Where a crane's 4 mm rope runs over a small sheave near the jib's tip, a guard must keep a slack rope above its groove; it carries no load in normal work. The sheave is 58 mm across and 14 mm wide, and from its axis the jib's flat top lies 13 mm up: a tube 40 mm wide with 6 mm corner radii and a 17 mm slot in the middle, through which the sheave rises. The guard stands over the axis and is fixed to the tube on both sides of the slot, it must not stick out past the tube's sides, and 200 are needed a year for outdoor use.

A hoop astride the sheave does this with one piece of bent bar and a cross pin. I take 8 mm round S235: it carries nothing, but somebody will lift or tie the jib by it. It is welded on before the powder coat.

The bow has a radius of 15 mm to the bar's middle. That makes it 38 mm wide outside, just within the tube, and leaves 18 mm between the sheave's rim and the top of the hoop, enough to thread the rope by hand.

Straight legs would land mostly on the tube's rounded corners, where the gap under them reaches nearly 3 mm. So the bow goes on for 5 degrees at each end and the legs lean inward. Their feet then stand 26 mm apart, middle to middle. They stand on the tube with gaps of little more than half a millimetre for the weld to fill, stay half a millimetre clear of the slot, and leave 18 mm between them for the 14 mm sheave.

Alone, the hoop doesn't hold a slack rope over the groove. The rope can rise into the 18 mm above the rim and come down on the sheave's edge, where the leg is only 3.4 mm away, and the next load wedges it there. So both legs have a 4 mm cross hole 33 mm above the sheave's axis, which is 3.3 mm below the middle of the bow. A 4 x 35 mm spring pin, driven in once the rope is threaded, then passes 2 mm above the rim, too close for the rope to get out, and stays within the tube's sides. The holes are drilled after bending and plugged for the powder coat, which would make them too tight for the pin. They leave 20 of each leg's 50 mm², which in S235 still takes a straight pull of 4.6 kN before it yields.

CAD program (FreeCAD, mm):

```python
"""Rope eye. The middle of its bow is the origin."""

import FreeCAD as App
import Part
from FreeCAD import Vector

EYE_WIRE = 8
EYE_R = 15
EYE_LEG = 22
EYE_LEAN = 5
EYE_PIN_D, EYE_PIN_DROP = 4, 3.3  # a spring pin through both legs, below the middle of the bow, keeps the rope in the groove
EYE_RISE, EYE_OUTWARD = (App.Rotation(Vector(0, 1, 0), EYE_LEAN).multVec(Vector(*way)) for way in ((0, 0, 1), (1, 0, 0)))
EYE_FOOT = EYE_OUTWARD * EYE_R - EYE_RISE * EYE_LEG

section = Part.Face(Part.Wire(Part.makeCircle(EYE_WIRE / 2, EYE_FOOT, EYE_RISE)))
leg = section.extrude(EYE_RISE * EYE_LEG)
other_leg = leg.mirror(Vector(0, 0, 0), Vector(1, 0, 0))
bow = section.translated(EYE_RISE * EYE_LEG).revolve(Vector(0, 0, 0), Vector(0, -1, 0), 180 + 2 * EYE_LEAN)
eye = bow.multiFuse([leg, other_leg]).removeSplitter()

pin = Part.makeCylinder(EYE_PIN_D / 2, 4 * EYE_R, Vector(-2 * EYE_R, 0, -EYE_PIN_DROP), Vector(1, 0, 0))
eye = eye.cut(pin)

result = eye
Part.show(result)
```
